When a child is locked in a bathroom, a parent turns this piece in the outside lever a quarter turn with a coin, against about 0.04 N m; 200,000 are made a year, for damp indoor air and a brass-coloured lever. Heights are from the door's face: the lever's core has a recess 19.4 mm across from 47.5 to its face at 51, a 13 mm bore below that, and a floor from 30 to 32 with an 8.2 mm hole, behind which a radius of 4.8 mm is free. The piece must stay in for good, and it turns a 5 mm rod with flats 3 mm apart that ends at height 46.5.

The torque is tiny, so the shape and the look decide: Zamak 3 zinc, die cast with the parting at the disc's rim, then polished, brass plated and lacquered.

The 19 mm disc fills the recess and stands only 1 mm proud with a sloping edge, which gives fingers little to hold. Its slot is 13 mm long, 2.2 mm wide at the top and 2.2 mm deep, for a coin or a screwdriver.

A stem tapering to 7.8 mm passes through the floor. Its flat-sided socket has 0.25 mm of play a side at the mouth, so it finds the rod easily, and it ends 2.8 mm below the slot.

The socket leaves two thick sides at the stem's end. Once the button is in place, a lug 3 mm wide is staked out of each. The lugs reach radius 4.55 mm: 0.45 mm behind the edge of the hole, yet inside the free 4.8 mm as they turn.

The part in CadQuery (millimetres):

```python
"""Release button."""

import cadquery as cq

FACE = 51
BUTTON_R = 9.5
BUTTON_SINK = 3.5
KEY_R = 4.7
FLOOR = 30
STEM_R = 4
SOCKET_L = 17
ROD_R = 2.5
ROD_FLAT = 3
UP = (True, True, False)


def rod_end(play=0):
    return cq.Sketch().circle(ROD_R + play).rect(ROD_FLAT + 2 * play, 4 * ROD_R, mode="i")


def button_stem(staked):
    """Disc and stem; two lugs are staked out of the stem's thick sides behind the floor of the lever's core, and its socket slides on the rod."""
    seat, end = FACE - BUTTON_SINK, FLOOR - 1.2
    stem = (
        cq.Workplane("XZ")
        .polyline([(0, FACE), (BUTTON_R, FACE), (BUTTON_R - 0.1, seat), (STEM_R + 0.3, seat), (STEM_R - 0.1, end), (0, end)])
        .close()
        .revolve(360, (0, 0, 0), (0, 1, 0))
    )
    plane = cq.Workplane("XY", origin=(0, 0, end))
    if staked:
        lugs = plane.placeSketch(cq.Sketch().circle(KEY_R - 0.15).rect(2 * KEY_R, 3, mode="i")).extrude(1.1)
        notches = plane.rarray(2 * STEM_R - 2, 1, 2, 1).box(0.8, 3, 0.8, centered=UP)
        stem = stem.union(lugs).cut(notches)
    socket = plane.placeSketch(rod_end(0.25)).extrude(FLOOR + SOCKET_L - end, taper=0.5)
    return stem.cut(socket)


staked = True

crown = (
    cq.Workplane("XZ")
    .polyline([(0, FACE), (BUTTON_R, FACE), (BUTTON_R - 1.5, FACE + 1), (0, FACE + 1)])
    .close()
    .revolve(360, (0, 0, 0), (0, 1, 0))
)

# coin slot
coin_slot = cq.Workplane("XY", origin=(0, 0, FACE + 1)).slot2D(13, 2.2, 90).extrude(-2.2, taper=4)

result = button_stem(staked).union(crown).cut(coin_slot)
```
